Twelve jets blow dust off a person in an air shower, and each must pass 63 m³/h at 25 m/s and be aimed by hand up to about 30° any way. The jet's movable body turns as an 80 mm sphere: measured from its centre along the jet, it bears on a plastic ring with a 67 mm bore 21.9 mm ahead, and is pressed there and sealed by a sponge ring of 75 mm bore and 6 mm cord, centred 11.9 mm behind. The chamber's wall is 43.4 mm ahead, and fingers must be able to grip the jet there; the body meets filtered air, alcohol and detergent, and 4800 are needed a year.

The flow sets the bore: 63 m³/h is 0.0175 m³/s, and at 25 m/s that takes 700 mm², a 30 mm spout.

A hollow ball of 0.76 mm stainless steel gives a hard sphere to slide on the rings. It is narrower at both ends than in the middle, so it can't be stripped off a solid punch. I have it spun over a split mandrel, which comes out in pieces through the wide rear mouth, and then polished.

The sphere reaches 138° round from the spout. The sponge ring touches it at 106°, and a tilt of 30° moves that to 136°, so the middle of the seal stays on the sphere. The mouth that remains is about 52 mm wide, three times the spout's area, and the air enters slowly.

The spout ends 50 mm from the centre, 6.6 mm proud of the wall, where fingers can take it. A 5 mm radius blends it into the ball; near 30° this blend meets the plastic ring and ends the tilt.

The part in CadQuery (millimetres):

```python
"""Nozzle ball. A hollow ball, wide open behind, that narrows into the spout; the spout points down its own z."""

from math import cos, radians, sin, sqrt
import cadquery as cq

THIN = 0.76
NOZZLE_BORE = 30
BALL_R, BALL_WRAP, SPOUT_REACH, BALL_BLEND = 40, 138, 50, 5

bore_r = NOZZLE_BORE / 2
spout_r = bore_r + THIN
inner_r = BALL_R - THIN

# The blends of both skins share one centre, outside the wall.
blend_x = spout_r + BALL_BLEND
blend_z = -sqrt((BALL_R + BALL_BLEND) ** 2 - blend_x**2)


def on_ball(r):
    """The point where the skin of radius r meets its blend."""
    scale = r / (BALL_R + BALL_BLEND)
    return blend_x * scale, blend_z * scale


# The rim of the mouth is cut along a ray from the ball's centre.
mouth = sin(radians(BALL_WRAP)), -cos(radians(BALL_WRAP))

result = (
    cq.Workplane("XZ")
    .moveTo(BALL_R * mouth[0], BALL_R * mouth[1])
    .threePointArc((BALL_R, 0), on_ball(BALL_R))
    .tangentArcPoint((spout_r, blend_z), relative=False)
    .lineTo(spout_r, -SPOUT_REACH)
    .lineTo(bore_r, -SPOUT_REACH)
    .lineTo(bore_r, blend_z)
    .tangentArcPoint(on_ball(inner_r), relative=False)
    .threePointArc((inner_r, 0), (inner_r * mouth[0], inner_r * mouth[1]))
    .close()
    .revolve(360, (0, 0, 0), (0, 1, 0))
)
```
